Spacer between a roller's bearing and the bracket that holds its axle, on a tracked machine that works in mud. The axle stands still and the roller turns.

All lengths run outward from the bearing's outer face.

- Bearing 6205: the inner ring, 25 mm bore and 33.6 mm outside, stands still; the outer ring begins at 34 mm diameter and turns.
- The roller's face is at 2 mm; its bore opens to 54 mm there.
- The axle is 24.9 mm in diameter and ends at 33.3 mm.
- The bracket's face is at 35 mm, with a 1.5 mm shim pack, 17 × 36 mm, against it.
- An M16 bolt into the axle pulls bracket, shims, spacer and inner ring together with about 65 kN.
- Soil must be kept off the bearing's seal.
- 2,000 a year.

Everything here is round and the bolt's whole force passes through it, so I turn it from S355 bar and zinc-plate it. It is 33.5 mm long, which is 0.2 mm more than the axle reaches. The bolt therefore clamps the inner ring and not the axle's end.

The nose is 32 mm in diameter, so it touches only the inner ring. Its contact face, from 26 to 32 mm, is the smallest section: 65,000 / 273 mm² = 238 MPa, under the 335 that S355 bar of this thickness yields at.

After 3 mm the nose meets a flange 55 mm across and 3 mm thick. It stands 1 mm off the roller's face and covers the 54 mm opening, so soil has to turn through a narrow gap to reach the seal. The rest is 38 mm in diameter, chamfered to 36 at the end to match the shims.

CAD program (FreeCAD, mm):

```python
"""Upper collar."""

import FreeCAD as App
import Part
from FreeCAD import Vector

AXLE_D = 25
SHOULDER_D = 32
BEARING_WIDTH = 15
BEARING_AT = 48
SHIM = 1.5
FRAME_HALF = 98


def turned(section):
    """Revolves corners (diameter, z) about z."""
    points = [Vector(d / 2, 0, z) for d, z in section]
    face = Part.Face(Part.makePolygon(points + points[:1]))
    return Part.makeSolid(face.revolve(Vector(0, 0, 0), Vector(0, 0, 1), 360))


def collar(face):
    """Clamps the bearing's inner ring; its flange keeps soil off the seal."""
    length = face - BEARING_AT - BEARING_WIDTH
    return turned([(AXLE_D + 1, 0), (SHOULDER_D, 0), (SHOULDER_D, 3), (55, 3), (55, 6), (38, 6), (38, length - 1), (36, length), (AXLE_D, length), (AXLE_D, 0.5)])


result = collar(FRAME_HALF - SHIM)
Part.show(result)
```
